Five motor leads couple blind when a drum closes. Two equal blocks face each other, one with pins and one with sockets. Datum: the middle of the contact row, on the channel's floor.

- Channel: 26 mm wide, ending 2.7 mm outward of the row, with 5 mm corner radii. The pin block must find its way into the other half's channel.
- Opposite block: begins 10.3 mm above the floor.
- Rotor: turns 3.6 mm inward of the row.
- Contacts: five in line at 4 mm pitch, 2.7 mm in diameter, body 8.7 mm long. They must float 0.2 mm to every side and take the push of mating.
- Leads: up to 2 mm thick, already soldered on, leaving inward or through the floor.
- 48 V, 18 A peak, up to 110 °C.
- Two in each module: 1,000 a year.

Contacts arrive with their leads soldered on, so they cannot be threaded through a closed hole. Each drops into a 3.1 mm bore from the mating end, while its lead passes through a 2.4 mm slot in the inner face. The slot is narrower than the 2.7 mm body, which therefore cannot leave sideways. The mating end stays open, so soft silicone in the bore must hold the contact against the pull when the drum is opened, and still let it float. The model still lacks this silicone.

The bore leaves 0.2 mm all round the contact and ends on a 1 mm ledge, which takes the mating push. A 2 mm lead has to float with its contact, so its slot and the ledge's hole are 2.4 mm wide, which leaves it 0.2 mm to each side too. At 2.1 mm it would have only 0.05 mm, and the float would fall 0.15 mm short. A width of 2.4 mm still stops the 2.7 mm body. Walls between the bores are 0.9 mm.

The block is 10 mm long and fills the channel with 0.15 mm of play. Its inner face lies 2.5 mm from the row, 1.1 mm clear of the rotor. A 0.6 mm chamfer on the mating end leads it into the opposite channel.

Phenolic laminate insulates, stands the heat and mills cleanly. A thousand a year of a simple outline does not call for a mould.

CAD program (build123d, mm):

```python
"""Contact block."""

from build123d import *

CAVITY_CORNER = 5
CHANNEL_W = 26
CHANNEL_FROM = 47
CHANNEL_TO = 66.8
CONTACT_X, CONTACT_PITCH, CONTACTS, CONTACT_D, CONTACT_FLOAT = 64.1, 4, 5, 2.7, 0.2
CONTACT_LANES = [(k - CONTACTS // 2) * CONTACT_PITCH for k in range(CONTACTS)]
PHASE_WIRE = 2
LEAD_ROOM = PHASE_WIRE + 2 * CONTACT_FLOAT  # width of the slots and the ledge's holes: a lead floats with its contact
BLOCK_FACE = -2.5
BLOCK_L = 10
BLOCK_PLAY = 0.15
BLOCK_LEDGE = 1
BLOCK_LEAD = 0.6


def channel_outline(ledge=0):
    with BuildSketch() as channel:
        with Locations(((CHANNEL_FROM + CHANNEL_TO) / 2, 0)):
            RectangleRounded(CHANNEL_TO - CHANNEL_FROM, CHANNEL_W - 2 * ledge, CAVITY_CORNER)
    return channel.sketch


def block_outline():
    """The outer end of the leads' channel, with the row of contacts on x = 0."""
    with BuildSketch() as outline:
        add(Pos(-CONTACT_X, 0) * channel_outline())
        offset(amount=-BLOCK_PLAY)
        split(bisect_by=Plane.YZ.offset(BLOCK_FACE))
    return outline.sketch


with BuildPart() as block:
    extrude(block_outline(), BLOCK_L, dir=(0, 0, 1))
    chamfer(block.edges().group_by(Axis.Z)[-1].filter_by(lambda edge: edge.center().X > BLOCK_FACE + 0.1), BLOCK_LEAD)
    with Locations(*[(0, y, BLOCK_L) for y in CONTACT_LANES]):
        CounterBoreHole(LEAD_ROOM / 2, CONTACT_D / 2 + CONTACT_FLOAT, BLOCK_L - BLOCK_LEDGE)
    with BuildSketch():  # slots for the leads
        with Locations(*[(0, y) for y in CONTACT_LANES]):
            Rectangle(-2 * BLOCK_FACE, LEAD_ROOM, align=(Align.MAX, Align.CENTER))
    extrude(amount=BLOCK_L, mode=Mode.SUBTRACT)

result = block.part
```
